An indoor robot cart needs a front for its box, between two side walls 249 mm apart, from the floor's underside up to the lid 55 mm higher. A forward-looking photocell with a 5 mm body and a 6.2 mm flange sits in it on one side, and a 2 mm sensor lead leaves through a rubber grommet, made for a 3 mm panel with a 5.2 mm hole, on the other. Both are 64 mm from the middle and 19 mm above the lower edge. It meets table legs and feet at 0.24 m/s; five are needed a year.

The grommet settles the thickness: it snaps into a 3 mm panel. I use 3 mm MDF, laser-cut and left bare so that the ends and inner face take glue.

The wall is a plain 249 x 55 mm rectangle that fits between the side walls. A knock from ahead pushes it against the floor's front edge and whatever backs the corners, so the butt joints do not take it alone.

Both holes are 5.2 mm. The photocell's 5 mm body passes through and its flange stops on the inside, while the grommet fits the same size. With equal holes placed evenly about the middle, the panel can go in either face out, and photocell and lead can change sides.

The model, in FreeCAD:

```python
"""Front wall."""

import FreeCAD as App
import Part
from FreeCAD import Vector

BOX_W = 255
BOARD_T = 3
SKIRT_Z, DECK_Z = 68, 126  # lower edge of the walls, top of the deck
WALL_TOP = DECK_Z - BOARD_T
WALL_H = WALL_TOP - SKIRT_Z
INSIDE_Y = BOX_W / 2 - BOARD_T
EYE_Y, EYE_Z, EYE_HOLE = 64, 87, 5.2  # the two holes in the front wall
SIDES = (-1, 1)  # left, right

wall = Part.makeBox(2 * INSIDE_Y, WALL_H, BOARD_T, Vector(-INSIDE_Y, 0, 0))
for s in SIDES:
    eye = Part.makeCylinder(EYE_HOLE / 2, BOARD_T + 2, Vector(s * EYE_Y, EYE_Z - SKIRT_Z, -1))
    wall = wall.cut(eye)

result = wall
Part.show(result)
```
